- Holds the nodding servo of a robot's head on top of the turning neck.
- Datum: centre of the neck hub's top face; x toward the servo, y rearward. Another bracket uses the side x < 0.
- Hub: M4 threads at x 12, y ±12; two 3 mm dowels stand 3 mm proud at x 5, y ±15.5, their spacing scattering by a few hundredths; an 18 mm cable bore in the middle.
- A plastic sleeve's ribs leave a slot 40.3 mm wide for whatever sits on the hub.
- Servo: its axis runs along x at height 55.3. The case is 20 mm deep in y and reaches from 10 below the axis to 30 above. Its lugs face x = 25 from outside, with holes at y ±5, 14 below and 34 above the axis.
- The servo's lead and plug are fixed to it, and it must be replaceable.
- Room: x to 30, y from −50 to 40, height to 110.
- Loads: 2.5 N m stall torque, 2 kg head. 400 a year.

A closed window for the servo would force its lead and plug through the plate at every change. I leave the seat open to the rear, so the servo slides in sideways with its lead attached.

That leaves a C-shaped plate whose front spine carries the load. It is 17.7 mm wide and 3.04 mm thick, and the stall torque bends it with 2,500 / (3.04 × 17.7² / 6) = 16 MPa, so S235 has ample reserve.

It is laser cut and bent once into an L. The foot is 40 mm wide and fits between the sleeve's ribs, which it keeps from turning. Above them the plate widens forward to give the spine its width. The seat leaves 0.3 mm round the case, and four M3 threads take the lugs.

Two dowel holes locate the foot, so the servo's axis doesn't depend on screw play. They are reamed to 3.15 mm, which leaves room for the zinc plating and for the dowels' scatter. A half-round cut in the foot clears the cable bore.

The model, in CadQuery:

```python
"""Servo cheek."""

import cadquery as cq

PLATE = 3.04
HEAVY = 4.76
THICK = 6.35
CLEAR = {3: 3.4, 3.5: 3.9, 4: 4.5, 5: 5.5, 6: 6.6, 8: 9}
CHASSIS_Z = 30
FLOOR = CHASSIS_Z + HEAVY
LONG_PILLAR = 80
POST_LONG = 98
DECK_Z = FLOOR + POST_LONG
DECK_TOP = DECK_Z + PLATE
UPRIGHT_LONG = 957
FOOT_TOP = DECK_TOP + PLATE
BEAM_Z = FOOT_TOP + UPRIGHT_LONG
BEAM_TOP = BEAM_Z + THICK
NECK_Z = BEAM_TOP + LONG_PILLAR
NECK_BORE = 18
NECK_UP = 52.5
YOKE_X, YOKE_WIDE, YOKE_SCREWS = 25, 40, [(x, y) for x in (12, -12) for y in (-12, 12)]
YOKE_PINS = [(x, y) for x in (5, -5) for y in (-15.5, 15.5)]
YOKE_PIN_HOLE = 3.15  # reamed in the cheeks, with room for the zinc and for the scatter of the dowels' distance
YOKE_Z, SERVO_SEAT, SERVO_SPINE = NECK_Z + NECK_UP, (20.6, 40.6), 28
NOD_Z = 1290
SERVO_SCREWS = [(x, y) for x in (-5, 5) for y in (-14, 34)]


def shifted(spots, dx, dy):
    return [(x + dx, y + dy) for x, y in spots]


def yoke_cheek(top, half=YOKE_WIDE / 2):
    height = NOD_Z - YOKE_Z + top
    return (
        cq.Workplane("XZ")
        .moveTo(0.5, 0)
        .lineTo(YOKE_X - 2 * PLATE, 0)
        .radiusArc((YOKE_X, 2 * PLATE), -2 * PLATE)
        .lineTo(YOKE_X, height)
        .lineTo(YOKE_X - PLATE, height)
        .lineTo(YOKE_X - PLATE, 2 * PLATE)
        .radiusArc((YOKE_X - 2 * PLATE, PLATE), PLATE)
        .lineTo(0.5, PLATE)
        .close()
        .extrude(half, both=True)
        .copyWorkplane(cq.Workplane("XY"))
        .circle((NECK_BORE + 2) / 2)
        .cutBlind(PLATE)
        .copyWorkplane(cq.Workplane("XY"))
        .pushPoints(YOKE_SCREWS[:2])
        .circle(CLEAR[4] / 2)
        .cutBlind(PLATE)
        .copyWorkplane(cq.Workplane("XY"))
        .pushPoints(YOKE_PINS[:2])
        .circle(YOKE_PIN_HOLE / 2)
        .cutBlind(PLATE)
    )


def make_servo_cheek():
    """Its seat is open to the rear: the servo slides in sideways, and its lead never has to pass the plate."""
    up, top, half = NOD_Z - YOKE_Z, 42, YOKE_WIDE / 2
    outline = (
        cq.Workplane("YZ")
        .polyline([(half, -1), (half, up + top), (-SERVO_SPINE, up + top), (-SERVO_SPINE, up - 18), (-half, up - 30), (-half, -1)])
        .close()
        .extrude(YOKE_X)
    )
    seat = (
        cq.Workplane("YZ")
        .center(half / 2, up + 10)
        .rect(SERVO_SEAT[0] + half, SERVO_SEAT[1])
        .extrude(2 * YOKE_X)
        .edges("|X")
        .fillet(0.5)
    )
    screws = (
        cq.Workplane("YZ")
        .pushPoints(shifted(SERVO_SCREWS, 0, up))
        .circle(3 / 2)
        .extrude(YOKE_X)
    )
    return yoke_cheek(top, SERVO_SPINE).intersect(outline).cut(seat).cut(screws)


result = make_servo_cheek()
```
